We need the tube holder for a mixer that moves twelve closed tubes round a 3 mm circle at 2,000 rpm without turning them. Tubes are 16 to 32 mm across and up to 120 long, centred in the holder's height. Each throws up to 8 N sideways. One rubber ring, 145 bore with 4.5 cord, must hold them all.

From the hub's axis and its flange, in mm:
- Drum: 124 across at the flange, 123.2 at height 47. Flange radius 67.
- Twelve ribs on the drum: 3 wide, 16 high, out to radius 66, at 15° and every 30° on.
- Two opposite lugs, 20 wide, out to radius 66.5 at height 47.5. Ramps beneath them start at height 40.5.
- Well wall: radius 113 at the tubes' tips.

It goes on and comes off by hand, with less than the mixer's weight of 96 N. Samples leak; it is wiped with soap or ethanol. Yearly need: 2,000.

Round holes would fit one diameter each, so I use twelve pockets, 33 mm wide, that end in a 120° vee and open outward to the ring. The vee's flanks would meet at radius 75.5. A 32 mm tube then reaches 75.5 + 16 / sin 60° + 16 = 110 mm, and clears the well by about 1.5 mm as it orbits.

The bore must pass lugs that stand 5 mm beyond it, which calls for a springy foam. Closed cells don't soak up leaks. It is milled from plank without a mould, with 4 mm corners for the router.

The 123 mm bore grips the drum by 0.5 mm a side at the flange and still touches at the top. Keyways 17 mm deep take the ribs under the teeth between pockets, where there is most foam, and stop it creeping round.

A 1.5 mm slit at mid-height runs in to radius 84. The ring's cord wedges it open and, without tubes, is stretched from 470 to about 540 mm, or 15%. Round twelve 32 mm tubes it is 12 × 2 × 94 × sin 15° + 2π × 18 = 697 mm long, or 48% over its free length.

The ring does not hold every mix of tubes. Between two 32 mm tubes it passes at 94 × cos 30° + 16 = 97 mm, but a 16 mm tube there reaches only 93 mm and stays loose by over 4 mm. The mixer's instructions must say that a small tube never goes singly between two large ones, but beside another of its size or an empty pocket. Midway between those two pockets the ring would pass at 94 × cos 45° + 16 = 82 mm, and the 16 mm tube reaches 85 × cos 15° + 8 = 90 mm, so the ring bears on it.

Eleven large tubes and one small leave no such place, and there the holder misses the brief. No pocket cures it: even on a flat floor that keeps the 32 mm tubes where they are, a 16 mm tube reaches only 94 mm. The lead engineer must choose: either that tube gets a run of its own, or the mixer comes with sleeves that bring small tubes to 25 mm, which then reach 75.5 + 12.5 / sin 60° + 12.5 = 102 mm.

CAD program (FreeCAD, mm):

```python
"""Carousel."""

import math

import FreeCAD as App
import Part
from FreeCAD import Vector


def lean(height, degrees):
    return height * math.tan(math.radians(degrees))


WALL = 3
DRUM_R = 62
FOAM_H = 47
SPLINE_R, SPLINE_W, SPLINE_H = 66, 3, 17  # a rib on the drum keys into the foam under each tooth
POCKETS, FOAM_R, POCKET_W, POCKET_ROOT, POCKET_VEE = 12, 112, 33, 75.5, 120  # for tubes of 16 to 32; a small one goes beside another or an empty pocket, never singly between two large ones
POCKET_CORNER_R = 4  # the router's radius
SLIT_W = 1.5
SLIT_R = 84
FOAM_GRIP = 0.5  # just over the drum's draft, so that the carousel pulls off with less than the mixer's weight


def around(shape, start=0):
    return [shape.rotated(Vector(0, 0, 0), Vector(0, 0, 1), start + i * 360 / POCKETS) for i in range(POCKETS)]


def splines():
    root = DRUM_R - WALL + 0.4
    r = SPLINE_W / 2
    a, b = Vector(root + r, -r, 0), Vector(SPLINE_R - r, -r, 0)
    c, d = Vector(SPLINE_R - r, r, 0), Vector(root + r, r, 0)
    slot = Part.Wire([
        Part.LineSegment(a, b).toShape(),
        Part.Arc(b, Vector(SPLINE_R, 0, 0), c).toShape(),
        Part.LineSegment(c, d).toShape(),
        Part.Arc(d, Vector(root, 0, 0), a).toShape(),
    ])
    rib = Part.Face(slot).extrude(Vector(0, 0, SPLINE_H))
    return around(rib, 180 / POCKETS)


def pockets():
    shoulder = POCKET_ROOT + lean(POCKET_W / 2, 90 - POCKET_VEE / 2)
    points = [
        Vector(POCKET_ROOT, 0, 0),
        Vector(shoulder, -POCKET_W / 2, 0),
        Vector(FOAM_R + 1, -POCKET_W / 2, 0),
        Vector(FOAM_R + 1, POCKET_W / 2, 0),
        Vector(shoulder, POCKET_W / 2, 0),
    ]
    pocket = Part.Face(Part.makePolygon(points + points[:1])).extrude(Vector(0, 0, FOAM_H))
    corners = [e for e in pocket.Edges if e.BoundBox.ZLength > FOAM_H / 2 and e.CenterOfMass.x < FOAM_R - 1]
    return around(pocket.makeFillet(POCKET_CORNER_R, corners))


carousel = Part.makeCylinder(FOAM_R, FOAM_H)
carousel = carousel.cut(Part.makeCylinder(DRUM_R - FOAM_GRIP, FOAM_H))
carousel = carousel.cut(pockets())
carousel = carousel.cut(splines())

slit_base = Vector(0, 0, FOAM_H / 2 - SLIT_W / 2)
slit = Part.makeCylinder(FOAM_R + 1, SLIT_W, slit_base).cut(Part.makeCylinder(SLIT_R, SLIT_W, slit_base))
carousel = carousel.cut(slit)

result = carousel
Part.show(result)
```
